A toy robot draws with a child's own felt pen, and this piece holds the pen across the end of its forearm. Barrels are about 9 mm, and the pen weighs up to 15 g. A child slides it down to the paper by hand, and then it must stay there while the robot drives. The piece plugs into the wrist, whose end face is the datum: a bore 5.5 mm across and 6 mm deep, with sprung pads 5.28 mm apart in the last 2.8 mm. One side has a slit 3.4 mm wide, and behind the bore is free room 7.4 mm across. It locks by a quarter turn and comes out without tools. We need 100,000 a year.

Pens vary, so the grip has to spring. The holder is a tube 26 mm long with a 10 mm bore, slit along its front. Two more slits free the lips as fingers, which hang from a root near the top. A ramp on each presses the barrel against the back of the bore, and the two would just touch one of 8 mm.

A 9 mm barrel moves each finger about 0.9 mm. Over 18.5 mm of length and 1.2 mm of wall, as a flat strip, that strains it 1.5 × 1.2 × 0.9 / 18.5² = 0.5 %, which ABS stands. I estimate a hold of 0.7 N against 0.15 N of pen, to be tested.

The 5.4 mm peg is 0.06 mm tight on each pad, and its bit, 3 mm wide, locks behind the bore. The bore's axis lies 8 mm from the wrist's face.

It's injection moulded, parted through the peg, with a pin down the bore and a slide that cores the peg.

CAD program (CadQuery, mm):

```python
"""Pen holder. A slit tube along z; its peg points to -y."""

import math
import cadquery as cq

DRAFT = 1.0
RIB_DRAFT = 0.6
LAND = 2.8  # the straight length of a seat that grips; the rest of it is drafted
RUNNING = 0.2
WRIST_D = 5.4
WRIST_L = 6
BIT_H, BIT_W, BIT_L = 0.6, 3, 2  # a tool's peg has a bit like a key's, which passes the wrist's slit
PEN_D = 9.2
HOLDER_D, HOLDER_UP, HOLDER_DOWN, HOLDER_OFF, HOLDER_SLIT = 12.9, 7, 19, 8, 2
HOLDER_BORE, HOLDER_SHUT = 10, 8  # the thickest barrel that it takes, and the one that its fingers just touch
FINGER_ROOT, FINGER_ANGLE, FINGER_PAD_Z, FINGER_PAD_ANGLE = 4, 62, -14.5, 32


def slope(angle):
    return math.tan(math.radians(angle))


def bayonet():
    """A tool's peg, along -y from its shoulder, with the bit on -z."""
    behind_eye = -HOLDER_OFF - WRIST_L - RUNNING
    end = behind_eye - BIT_L
    profile = [
        (0, PEN_D / -2 - 0.2),
        (WRIST_D / 2 + 0.8, PEN_D / -2 - 0.2),
        (WRIST_D / 2 + 0.8, -HOLDER_OFF),
        (WRIST_D / 2 + (WRIST_L + RUNNING - LAND) * slope(RIB_DRAFT), -HOLDER_OFF),
        (WRIST_D / 2, behind_eye + LAND),
        (WRIST_D / 2, behind_eye),
        (WRIST_D / 2 - BIT_L * slope(12), end),
        (0, end),
    ]
    peg = cq.Workplane("XY").polyline(profile).close().revolve(360, (0, 0, 0), (0, 1, 0))
    back = cq.Workplane("XZ", origin=(0, behind_eye, 0))
    bit = back.circle(WRIST_D / 2 + BIT_H).extrude(BIT_L - 0.4).intersect(
        back.moveTo(0, -WRIST_D / 2).rect(BIT_W, WRIST_D).extrude(BIT_L)
    )
    return peg.union(bit)


def holder_core():
    tip = HOLDER_OFF - 1.6
    length = 40 - tip
    return cq.Solid.makeCone(1.1 + length * slope(RIB_DRAFT), 1.1, length, cq.Vector(0, -40, 0), cq.Vector(0, 1, 0))


def holder_bore():
    low, high = -HOLDER_DOWN - 1, HOLDER_UP + 2
    r_low, r_high = (HOLDER_BORE / 2 + (z + HOLDER_DOWN) * slope(RIB_DRAFT) for z in (low, high))
    return cq.Solid.makeCone(r_low, r_high, high - low, cq.Vector(0, 0, low), cq.Vector(0, 0, 1))


def finger_slit(s):
    """The two slits free the two lips of the tube as long, tapered fingers."""
    inner, outer = HOLDER_BORE / 2, HOLDER_D / 2 + 0.2
    length = FINGER_ROOT + HOLDER_DOWN + 1
    grow = length * slope(3)
    return (
        cq.Workplane("XY", origin=(0, (inner + outer) / 2, -HOLDER_DOWN - 1))
        .rect(0.8 + 2 * grow, outer - inner + 2 * grow)
        .workplane(offset=length)
        .rect(0.8, outer - inner)
        .loft(ruled=True)
        .rotate((0, 0, 0), (0, 0, 1), s * FINGER_ANGLE)
    )


def holder_slit():
    up, down = HOLDER_UP + 1, HOLDER_DOWN + 1
    width, depth = HOLDER_SLIT, HOLDER_D - 2
    return (
        cq.Workplane("XY", origin=(0, 2 + depth / 2, -down))
        .rect(width + 2 * down * slope(DRAFT), depth + 2 * down * slope(DRAFT))
        .workplane(offset=down)
        .rect(width, depth)
        .workplane(offset=up)
        .rect(width + 2 * up * slope(DRAFT), depth + 2 * up * slope(DRAFT))
        .loft(ruled=True)
    )


def finger_pad(s):
    """A ramp on a finger. The two press a barrel against the back of the bore, and hold one of 9 mm with about 0.7 N."""
    middle = (0, (HOLDER_SHUT - HOLDER_BORE) / 2, FINGER_PAD_Z)
    way = (s * math.sin(math.radians(FINGER_PAD_ANGLE)), math.cos(math.radians(FINGER_PAD_ANGLE)), 0)
    crest, wall = HOLDER_SHUT / 2, HOLDER_BORE / 2 + 1.4
    return (
        cq.Workplane(cq.Plane(middle, way, (0, 0, 1)))
        .workplane(offset=-4)
        .moveTo(wall - 0.2, 0)
        .rect(0.4, 1.1)
        .workplane(offset=4)
        .moveTo((crest + wall) / 2, 0)
        .rect(wall - crest, 1.4)
        .workplane(offset=6)
        .moveTo(wall - 0.15, 0)
        .rect(0.3, 1.1)
        .loft(ruled=True)
    )


holder = (
    cq.Workplane("XZ")
    .polyline([
        (0, -HOLDER_DOWN),
        (HOLDER_D / 2 - HOLDER_DOWN * slope(DRAFT), -HOLDER_DOWN),
        (HOLDER_D / 2, 0),
        (HOLDER_D / 2 - HOLDER_UP * slope(DRAFT), HOLDER_UP),
        (0, HOLDER_UP),
    ])
    .close()
    .revolve(360, (0, 0, 0), (0, 1, 0))
    .union(bayonet())
    .cut(cq.Workplane(obj=holder_bore()))
    .cut(cq.Workplane(obj=holder_core()))
)
for s in (1, -1):
    holder = holder.cut(finger_slit(s))
holder = holder.cut(holder_slit())
for s in (1, -1):
    holder = holder.union(finger_pad(s))

result = holder
```
